Anglers want to scrape the scales off a fish without cutting the skin, and to push a hook back out of its mouth. This tool folds into a plier handle and swings 180 degrees out.

Measure from its post, 4.9 across, with the tool shut: x to the tip, y to the handle's open side. It has 1.5 mm between washers, next to the handle's wall. A 1 mm leaf spring starts at (16, -9), passes 7.4 from the post's axis and ends 3.8 past that nearest point. It may rise 0.5, and has to hold the tool at both ends of its swing. Shut, the tool rests on a 2.5 pin at (10.5, -5.1). Room ends at x = 66. The wall dips to y = 3.5 near x = 20, where a thumbnail reaches the outer face.

Load: 50 N at mid-length. Salt and slime. 50,000 a year.

Skin tears on sharp teeth, so this edge is a row of blunt ones. Nine scallops at 4.65 pitch are about 1.8 deep after rounding, and every tip and root has a radius of 0.8 or more. They are blanked with the outline from 1.5 mm 420 stainless, then hardened to 50 HRC.

The tool is just under 64 long, inside the 66 of room. Its end is a shallow fork, about 1.6 deep after rounding, to push on the bend of a hook.

A cam of 7.9 radius lifts the leaf by 0.5 between two flats at 7.4, which hold the tool shut and open. A kick rests on the pin. Open, a 1.5 shoulder stops against the leaf's end and takes 50 × 32/7.9 = 203 N.

For the thumbnail I cut a nick 12.5 long near the spine, on the outer face. It is 0.65 deep and leaves 0.85 of steel.

The model, in OpenSCAD:

```openscad
// Fish scaler.

$fn = 96;

BORE_D = 5;
PIVOTS = 86;
SHEET = 1;
BEND_R = 1.5;
LEAF_PAST = 3.8;
LEAF_ROOT = 70;
PIN_D = 2.5;
// shut, the tool lands on the pin, this far ahead of the post and above the bend in the handle's sheet
REST_ARM = 10.5;
REST_RISE = 2.4;
WEB = 10;
CAM = 7.9;
CAM_LIFT = 0.5;
SHOULDER = 1.5;
KICK = 12.2;
BASE_RELIEF = 0.4;
THIN_T = 1.5;
NICK_L = 12.5;
NICK_DEPTH = 0.65;
NICK_LEAN = 22;
SCALER_FIRST = 56;
SCALER_PITCH = 4.65;
SCALER_TEETH = 9;
SCALER_ROOTS = 2.4;
SCALER_TIPS = -0.3;
ARC_STEPS = 16;
CAM_STEPS = 48;

// root, tip: y and radius.
function zigzag(first, pitch, count, root, tip) =
    [for (k = [0 : 2 * count - 2]) concat([first - pitch * k / 2], k % 2 == 1 ? tip : root)];

BLADE = concat(
    [[20, 8.6, 60], [64.7, 5.2, 0.6], [61.7, 2.7, 0.9], [64.5, SCALER_TIPS, 0.7], [58, SCALER_TIPS, 1]],  // forked tip
    zigzag(SCALER_FIRST, SCALER_PITCH, SCALER_TEETH, [SCALER_ROOTS, 0.8], [SCALER_TIPS, 0.8]),
    [[16.4, SCALER_TIPS, 0.8], [14.5, 0.3, 0.8]]
);
NICK_X = 22.3;
NICK_Y = 7;
NICK_SLANT = -2;

function unit(v) = v / norm(v);

// Points of the arc of radius r that rounds the corner b between a and c
function fillet(a, b, c, r) =
    let (
        into = unit(b - a),
        out = unit(c - b),
        turn = atan2(cross(into, out), into * out),
        start = b - into * r * tan(abs(turn) / 2),
        spoke = sign(turn) * r * [into.y, -into.x],
        centre = start - spoke
    )
    [for (k = [0 : ARC_STEPS])
        let (t = turn * k / ARC_STEPS)
        centre + [spoke.x * cos(t) - spoke.y * sin(t), spoke.x * sin(t) + spoke.y * cos(t)]];

// Closed outline of lines and tangent arcs through corners (x, y and radius, 0 where sharp)
function rounded(corners) =
    let (n = len(corners), points = [for (c = corners) [c[0], c[1]]])
    [for (k = [0 : n - 1])
        each corners[k][2] > 0
            ? fillet(points[(k + n - 1) % n], points[k], points[(k + 1) % n], corners[k][2])
            : [points[k]]];

function turned(corners, angle) =
    let (c = cos(angle), s = sin(angle))
    [for (p = corners) [p[0] * c - p[1] * s, p[0] * s + p[1] * c, p[2]]];

// The leaf's length from its root to the cam, its slope where it lies on the cam, and how far it drops onto a flat
run = PIVOTS - LEAF_ROOT;
rise = WEB - SHEET;
length = sqrt(pow(run, 2) + pow(rise, 2) - pow(CAM, 2));
slope = atan2(rise, run) - atan2(CAM, length);
drop = CAM_LIFT / length * 180 / PI;

// The base has a cam between two flats, a shoulder for the leaf's end and a kick for the pin.
// The flat that shuts it is relieved, so that the leaf bears on its corner and keeps the kick on the pin
flat = CAM - CAM_LIFT;
lean = -slope - drop;
arm = sqrt(pow(CAM, 2) - pow(flat, 2));
seat = SHEET + BEND_R - WEB + REST_RISE + PIN_D / 2;
cam_half = atan2(flat, arm);
cam_arc = [for (k = [1 : CAM_STEPS - 1])
    let (a = 180 + cam_half * (1 - 2 * k / CAM_STEPS))
    [CAM * cos(a), CAM * sin(a), 0]];
corners = concat(
    turned([[-arm, flat, 0], [LEAF_PAST, flat, 0], [LEAF_PAST, flat + SHOULDER, 0]], lean),
    BLADE,
    [[KICK, seat, 0.8], [REST_ARM - 2, seat, 1.5]],
    turned([[arm + 1, BASE_RELIEF - flat, 3], [-arm, -flat, 0]], lean),
    turned(cam_arc, lean)
);

module piece() {
    linear_extrude(THIN_T)
        difference() {
            polygon(rounded(corners));
            circle(d = BORE_D);
        }
}

// The nail nick is the trace of a square vee that sweeps through an arc; the steep flank faces the edge
NICK_R = pow(NICK_L, 2) / (8 * NICK_DEPTH);

module nick() {
    translate([NICK_X, NICK_Y, THIN_T])
        rotate([0, 0, NICK_SLANT])
            translate([0, 0, -NICK_DEPTH])
                rotate([NICK_LEAN, 0, 0])
                    translate([0, 0, NICK_R])
                        rotate([90, 0, 0])
                            rotate_extrude($fn = 360)
                                polygon([[NICK_R, 0], [NICK_R - 2, 2], [NICK_R - 2, -2]]);
}

difference() {
    piece();
    nick();
}
```
